- Connects a push rod to the heel of a small surgical jaw.
- Datum: centre of the rear pin, on the rod's axis; x forward, y up, mm.
- Both pins are hardened 1 mm dowels, 3 mm long. They are fixed in the link and turn in the forks of rod and jaw, which are each 1.6 mm wide.
- The front pin is at (4.66, 1.52) with the jaw open. The link tilts by less than 1° either way as the jaw shuts.
- Load: 500 N of push along the line of the pins.
- A flexible needle strip, 1.5 mm wide, slides beneath in a track whose floor is at y = -1.95. It must be kept from bowing upward between the rod and the jaw's pivot, 5.2 mm ahead of the datum.
- Annual need: 1,500.
- Environment: body fluid, washing, steam at 134 °C.

Two pins 4.9 mm apart and a fork gap of 1.6 mm call for a small flat plate. It is 1.5 mm thick, with 0.05 mm of play on each side.

Each pin bears on it with 500 / (1 × 1.5) = 333 MPa. Hard-rolled 301 strip takes that without heat treatment, so the holes keep the size they are reamed to. They are 0.99 mm, a 0.01 mm press on the dowels.

The outline does a second job. Below the rear pin it has a straight belly at y = -1.15, reaching 2.2 mm forward, which leaves the needle strip only 0.8 mm above the track's floor. In front of the belly the lower edge steps up, and the plate rises to the front pin.

The blank is laser cut. Both holes are drilled and reamed in one jig, because their spacing sets how far the jaw opens.

CAD program (FreeCAD, mm):

```python
"""Jaw link."""

import FreeCAD as App
import Part
from FreeCAD import Vector
from math import cos, radians, sin

SEAM = 123
JAW_PIVOT = Vector(11, -0.35, 0)
LINK_PIN_D = 1
LINK_PIN_PRESS = 0.01
JAW_OPEN = 38
HEEL_ARM = 1.95
HEEL_ANGLE = 68
JAW_LINK_AT, JAW_LINK_T = Vector(128.8, 0, 0), 1.5
JAW_LINK = [(-1.3, 0.95, 1.1), (-1.3, -1.15, 1.1), (2.7, -1.15, 0.6), (3.05, 0.9, 0.8), (5.75, 0.2, 1), (5.75, 3, 1.1)]


def polar(length, angle):
    return Vector(length * cos(radians(angle)), length * sin(radians(angle)), 0)


UPPER_AT = Vector(SEAM, 0, 0) + JAW_PIVOT
HEEL_PIN_AT = UPPER_AT + polar(HEEL_ARM, HEEL_ANGLE + JAW_OPEN)


def plate(corners, thickness):
    """The plate inside straight sides and rounded corners, centred on XY."""
    points = [Vector(x, y, -thickness / 2) for x, y, radius in corners]
    outline = Part.makePolygon(points + points[:1])
    body = Part.Face(outline).extrude(Vector(0, 0, thickness))
    for x, y, radius in corners:
        corner = Vector(x, y, 0)
        edge = min(body.Edges, key=lambda e: (e.CenterOfMass - corner).Length)
        body = body.makeFillet(radius, [edge])
    return body


heel = HEEL_PIN_AT - JAW_LINK_AT
pin_holes = [
    Part.makeCylinder((LINK_PIN_D - LINK_PIN_PRESS) / 2, 2 * JAW_LINK_T, Vector(x, y, -JAW_LINK_T))
    for x, y in [(0, 0), (heel.x, heel.y)]
]

result = plate(JAW_LINK, JAW_LINK_T).cut(pin_holes)
Part.show(result)
```
